Between a servo motor and its electronics, one piece must carry the rear bearing and cool the power board. Datum: shaft axis and the motor tube's rear face, z = 0, z rearward, y up.

- Tube: 50.3 mm bore; M3 threads at (±22.6, ±16); watertight joint.
- Bearing: 22 × 7 mm, z = -10.5 to -3.5, sliding, 21 N radially. A spring and shim fill the next 1.5 mm.
- Ring board: 29 mm bore, z = -11.95 to -10.35.
- Encoder magnet holder: 8.4 mm across, ends at z = 3.9, seen from the power board.
- Power board: front face at z = 6.3, M2.5 studs at (±20.3, ±10). Six transistors, 2.3 W each at peak torque, lie between y = -24 and -7.3 on a 0.5 mm pad to be squeezed by 0.1.
- Motor plug: 15.2 × 5.2 mm, centred at y = -18.3.
- Electronics box: face at z = 4, M2.5 threads at (±24.3, ±24.3), opening 50 mm wide, y = -25 to 23.5, corners cut at x + y = 42.5.
- Connector board edge: 1.6 mm thick, underside y = 17.4, ends at z = 4.5.
- 3,000 a year.

I turn the spigot and bearing seat in one chucking, so the bearing runs true to the tube. The piece is 6061-T6, which also spreads the transistors' heat.

The seat is 22.02 mm, so the bearing can slide. It sits in a 27 mm hub, whose end enters the ring board's bore with 1 mm all round. A 12 mm hole lets the encoder magnet face the board.

On the rear, four posts rise 2.3 mm to the board. The heat-sink land rises 1.9 mm and leaves 0.4 mm for the pad. The edges of land and posts locate the box with 0.3 mm of play.

A 20 × 6.4 mm window gives the motor plug 0.6 mm on each long side. A slotted ledge holds the connector board's edge. Tube screws are countersunk below the rear face, so the box lies flat over them. Their holes lie outside the spigot's O-ring and open into the box, so with dry screws, water in the tube joint would get past the ring. I therefore have all four countersinks filled with sealant when the screws go in, and the excess wiped off so that the box still lies flat. Whenever the plate comes off, they are cleaned and sealed afresh. Box screws enter from the front.

CAD program (FreeCAD, mm):

```python
"""Rear plate, built with z = 0 on the tube's rear face.

TUBE_END, PLATE_END, REAR_BEARING_AT, HUB_AT and SEAT_END are counted from the motor's mounting face, 104.5 further forward.
"""

import FreeCAD as App
import Part
from FreeCAD import Vector

SIZE = 56
CORNER = 3.5
TUBE_END = 104.5
PLATE_END = 108.5
EDGE, SEAM, LEAD = 0.3, 0.15, 0.5  # broken edge, edge at a seam, lead-in
TIE_X, TIE_Y = 22.6, 16  # M3 screws in the tube's ends
TIE_CLEAR = 3.2
BOX_SCREW_AT = 24.3  # M2.5 screws in the box's ends
BOX_CLEAR = 2.7
PITCH = {2.5: 0.45, 3: 0.5, 4: 0.7}
SPIGOT_L, SPIGOT_PLAY = 4.5, 0.05
RING_GROOVE_AT = 1.3
RING_GROOVE_W = 2
RING_GLAND = 1.15
REAR_BORE = 50.3
REAR_BEARING, REAR_BEARING_AT = (8, 22, 7, 12.2, 18.6), 94  # 608-2Z
SLIDE_PLAY = 0.02  # H7 seat, in which the bearing slides
WAVE_HIGH = 1.2
SHIM_T = 0.3
HUB_D, HUB_AT, ENCODER_HOLE = 27, 93.5, 12
SEAT_END = REAR_BEARING_AT + REAR_BEARING[2] + WAVE_HIGH + SHIM_T
POST_H, POST_D, LEDGE_W, LEDGE_T = 2.3, 5.5, 30, 2
PAD_T = 0.5
PAD_SQUEEZE = 0.1
LAND_H, LAND_W, LAND_R = POST_H - PAD_T + PAD_SQUEEZE, 34, 3
SPACER_X = 20.3
SPACER_Y = 10
SPACER_TAPPED = 5.2
WINDOW_Y, WINDOW_L, WINDOW_W = -18.3, 20, 6.4  # the motor plug meets its socket here
SINK_M25 = 5.6
SINK_M3, SINK_STEP = 6, 0.3  # the countersink begins under a step, so that the box lies flat over the heads
WALL = 3
TOP_WALL = 4.5
ROOM_PLAY = 0.3
PCB = 1.6
DECK_Y = 17.4
DECK_PLAY = 0.3
DECK_MIDDLE, DECK_SLOT = DECK_Y + PCB / 2, PCB + 2 * DECK_PLAY
ROOM_HALF, CEILING = SIZE / 2 - WALL, SIZE / 2 - TOP_WALL


def corners(x, y):
    return [(x, y), (-x, y), (-x, -y), (x, -y)]


TIES, BOX_SCREWS, SPACERS = corners(TIE_X, TIE_Y), corners(BOX_SCREW_AT, BOX_SCREW_AT), corners(SPACER_X, SPACER_Y)


def edges_at(shape, z):
    """The edges that lie flat at z."""
    return [e for e in shape.Edges if all(abs(v.Z - z) < 1e-4 for v in e.Vertexes)]


def upright_edges(shape):
    return [e for e in shape.Edges if e.BoundBox.ZLength > 0.1]


def rounded_box(length, width, height, corner, base):
    box = Part.makeBox(length, width, height, base)
    return box.makeFillet(corner, upright_edges(box))


def slot_block(length, width, height, middle):
    """A block with round ends along x, standing on its middle point."""
    r = width / 2
    a = length / 2 - r
    outline = [
        Part.LineSegment(Vector(-a, -r, 0), Vector(a, -r, 0)),
        Part.Arc(Vector(a, -r, 0), Vector(a + r, 0, 0), Vector(a, r, 0)),
        Part.LineSegment(Vector(a, r, 0), Vector(-a, r, 0)),
        Part.Arc(Vector(-a, r, 0), Vector(-a - r, 0, 0), Vector(-a, -r, 0)),
    ]
    face = Part.Face(Part.Wire([g.toShape() for g in outline]))
    return face.extrude(Vector(0, 0, height)).translated(middle)


def turned(points):
    """A round piece from its (radius, z) outline, revolved about z."""
    section = [Vector(r, 0, z) for r, z in points]
    face = Part.Face(Part.makePolygon(section + section[:1]))
    return face.revolve(Vector(0, 0, 0), Vector(0, 0, 1), 360)


def spigot_points(bore, root, way):
    """A spigot's outside with its O-ring groove and lead-in, from its root at z = root, toward +z or -z."""
    r, floor = (bore - SPIGOT_PLAY) / 2, bore / 2 - RING_GLAND
    groove_end = RING_GROOVE_AT + RING_GROOVE_W
    steps = [(r, 0), (r, RING_GROOVE_AT), (floor, RING_GROOVE_AT), (floor, groove_end), (r, groove_end), (r, SPIGOT_L - LEAD), (r - LEAD, SPIGOT_L)]
    return [(radius, root + way * z) for radius, z in steps]


def drill_depth(d, tapped):
    return tapped + 3 * PITCH[d]


def tapped_hole(d, tapped):
    """A blind tapped hole from z = 0 down, with its countersunk mouth and the tap drill's end."""
    core, drilled = (d - PITCH[d]) / 2, drill_depth(d, tapped)
    return turned([(0, 0), (d / 2 + 0.1, 0), (d / 2, -0.1), (d / 2, -tapped), (core, -tapped), (core, -drilled), (0, -drilled - 0.6 * core)])


def countersunk_hole(clear, sink, deep):
    """A hole from z = 0 down with a 90 degree countersink, and room for the head above it."""
    return turned([(0, deep), (sink / 2, deep), (sink / 2, 0), (clear / 2, -(sink - clear) / 2), (clear / 2, -deep), (0, -deep)])


def deck_slot(deep):
    """The slot for an edge of the connector board, from z = 0 down, with its lead-in."""
    half = DECK_SLOT / 2
    points = [(half + EDGE, 0), (-half - EDGE, 0), (-half, -EDGE), (-half, -deep), (half, -deep), (half, -EDGE)]
    section = [Vector(-SIZE / 2, y, z) for y, z in points]
    return Part.Face(Part.makePolygon(section + section[:1])).extrude(Vector(SIZE, 0, 0))


def land(z):
    """The heat sink under the whole bridge, with an arm to each lower post; its edges locate the box."""
    reach = ROOM_HALF - ROOM_PLAY
    arms = slot_block(2 * reach, POST_D, LAND_H, Vector(0, -SPACER_Y, z))
    middle = Part.makeBox(LAND_W, reach - SPACER_Y, LAND_H, Vector(-LAND_W / 2, -reach, z))
    block = arms.fuse(middle).removeSplitter()
    return block.makeFillet(LAND_R, [e for e in upright_edges(block) if abs(e.CenterOfMass.x) < SPACER_X])


def posts(z):
    """Four posts for the spacers."""
    post = ROOM_HALF - ROOM_PLAY - SPACER_X + POST_D / 2
    return [slot_block(post, POST_D, POST_H, Vector(x, y, z)) for x, y in corners(SPACER_X + (post - POST_D) / 2, SPACER_Y)]


def ledge(z):
    """Its slot holds the connector board's front edge."""
    return rounded_box(LEDGE_W, CEILING - ROOM_PLAY - DECK_Y + LEDGE_T, POST_H, 1, Vector(-LEDGE_W / 2, DECK_Y - LEDGE_T, z))


thick, hub, seat_end, seat = PLATE_END - TUBE_END, HUB_AT - TUBE_END, SEAT_END - TUBE_END, (REAR_BEARING[1] + SLIDE_PLAY) / 2

plate = rounded_box(SIZE, SIZE, thick, CORNER, Vector(-SIZE / 2, -SIZE / 2, 0))
plate = plate.makeChamfer(SEAM, edges_at(plate, 0) + edges_at(plate, thick))
spigot = turned([(0, 0), *spigot_points(REAR_BORE, 0, -1), (HUB_D / 2, -SPIGOT_L), (HUB_D / 2, hub + LEAD), (HUB_D / 2 - LEAD, hub), (0, hub)])
plate = plate.multiFuse([spigot, land(thick), *posts(thick), ledge(thick)]).removeSplitter()

plate = plate.cut(deck_slot(POST_H).translated(Vector(0, DECK_MIDDLE, thick + POST_H)))
plate = plate.cut(turned([(0, hub), (seat + LEAD, hub), (seat, hub + LEAD), (seat, seat_end), (ENCODER_HOLE / 2, seat_end), (ENCODER_HOLE / 2, thick), (0, thick)]))

window = slot_block(WINDOW_L, WINDOW_W, SPIGOT_L + thick + LAND_H, Vector(0, WINDOW_Y, -SPIGOT_L))
plate = plate.cut(window).removeSplitter()
mouths = [
    e
    for e in edges_at(plate, -SPIGOT_L) + edges_at(plate, thick + LAND_H)
    if abs(e.CenterOfMass.x) < WINDOW_L / 2 and abs(e.CenterOfMass.y - WINDOW_Y) < WINDOW_W / 2 + 0.01
]
plate = plate.makeChamfer(LEAD, mouths)

box_hole = countersunk_hole(BOX_CLEAR, SINK_M25, 2 * thick).rotated(Vector(0, 0, 0), Vector(1, 0, 0), 180)
holes = [box_hole.translated(Vector(x, y, 0)) for x, y in BOX_SCREWS]
tie_hole = countersunk_hole(TIE_CLEAR, SINK_M3, thick)
holes += [tie_hole.translated(Vector(x, y, thick - SINK_STEP)) for x, y in TIES]  # filled with sealant at assembly, as they lead past the spigot's O-ring
spacer_hole = tapped_hole(2.5, SPACER_TAPPED)
holes += [spacer_hole.translated(Vector(x, y, thick + POST_H)) for x, y in SPACERS]

result = plate.cut(holes).removeSplitter()
Part.show(result)
```
